- A free-running front wheel that carries the nose of a robotic mower over grass and onto its dock.
- Axle: a fixed steel pin, 5.9 mm, whose centre must lie 35 mm above the ground.
- The fork's legs are 27 mm apart, and its crown is 38 mm above the axle.
- It carries up to 50 N, and 114 N from behind when it strikes a stone.
- Speed: 0.44 m/s, or about 120 rpm.
- The mower turns on the spot, so the wheel is also scrubbed sideways. It shouldn't cut into soft turf.
- Water, soil and grit; no lubrication.
- 40,000 are needed a year.

The axle's height sets the diameter at 70 mm. For soft turf I make the tread as wide as the fork sensibly allows, 24 mm, and crown it slightly, so its edges don't dig in when it turns on the spot.

PA6 is tough against stones and slides on steel without grease. It swells in the wet, by up to 2% or about 0.5 mm on the hub. The hub is therefore 26 mm long in a 27 mm fork, and the bore is 6.1 mm on a 5.9 mm pin. At 50 N the bore sees only 50 / (5.9 × 26) = 0.3 MPa.

A solid wheel would sink and cool slowly. This one has a 3 mm web in the middle, with six ribs of 1.6 mm on each side from hub to rim. Both sides are alike, so the mould parts through the web without side actions and the wheel fits either way round. The bore is drilled straight afterwards.

CAD program (CadQuery, mm):

```python
"""Caster wheel, lying on its side: the axle runs along z, and z = 0 is the middle of the web."""

from math import atan2, cos, pi, radians, sin, tan
import cadquery as cq

FINE = 0.6  # draft of the ribs, in degrees
CASTER_R = 35
CASTER_W = 24

CASTER_BORE = 6.1
CASTER_HUB = CASTER_W / 2 + 1

half = CASTER_W / 2

# the tread slopes from its crown to the shoulders; both are rounded
crown_r, shoulder_r = CASTER_R + 0.1, CASTER_R - 1.2
slope = atan2(crown_r - shoulder_r, half)
crown_end = (crown_r - 20 * tan(slope) * sin(slope), 20 * sin(slope))
setback = 1.5 * tan((pi / 2 - slope) / 2)
shoulder_end = (shoulder_r + setback * sin(slope), half - setback * cos(slope))

wheel = (
    cq.Workplane("XZ")
    .moveTo(CASTER_BORE / 2, 0.4 - CASTER_HUB)
    .lineTo(CASTER_BORE / 2 + 0.4, -CASTER_HUB)
    .lineTo(6, -CASTER_HUB)
    .lineTo(6.2, -1.5)
    .lineTo(CASTER_R - 3.8, -1.5)
    .lineTo(CASTER_R - 3.4, -half)
    .lineTo(shoulder_r - setback, -half)
    .tangentArcPoint((shoulder_end[0], -shoulder_end[1]), relative=False)
    .lineTo(crown_end[0], -crown_end[1])
    .tangentArcPoint(crown_end, relative=False)
    .lineTo(*shoulder_end)
    .tangentArcPoint((shoulder_r - setback, half), relative=False)
    .lineTo(CASTER_R - 3.4, half)
    .lineTo(CASTER_R - 3.8, 1.5)
    .lineTo(6.2, 1.5)
    .lineTo(6, CASTER_HUB)
    .lineTo(CASTER_BORE / 2 + 0.4, CASTER_HUB)
    .lineTo(CASTER_BORE / 2, CASTER_HUB - 0.4)
    .close()
    .revolve(360, (0, 0, 0), (0, 1, 0))
)

# straight ribs that thicken toward their root in the web
rib_start, rib_end, rib_width = 5.5, CASTER_R - 3, 1.6
rib_height = half - 2
grow = rib_height * tan(radians(FINE))
ribs = (
    cq.Workplane("XY")
    .polarArray((rib_start + rib_end) / 2, 0, 360, 6)
    .rect(rib_end - rib_start + 2 * grow, rib_width + 2 * grow)
    .extrude(rib_height, both=True, taper=FINE)
)

result = wheel.union(ribs)
```
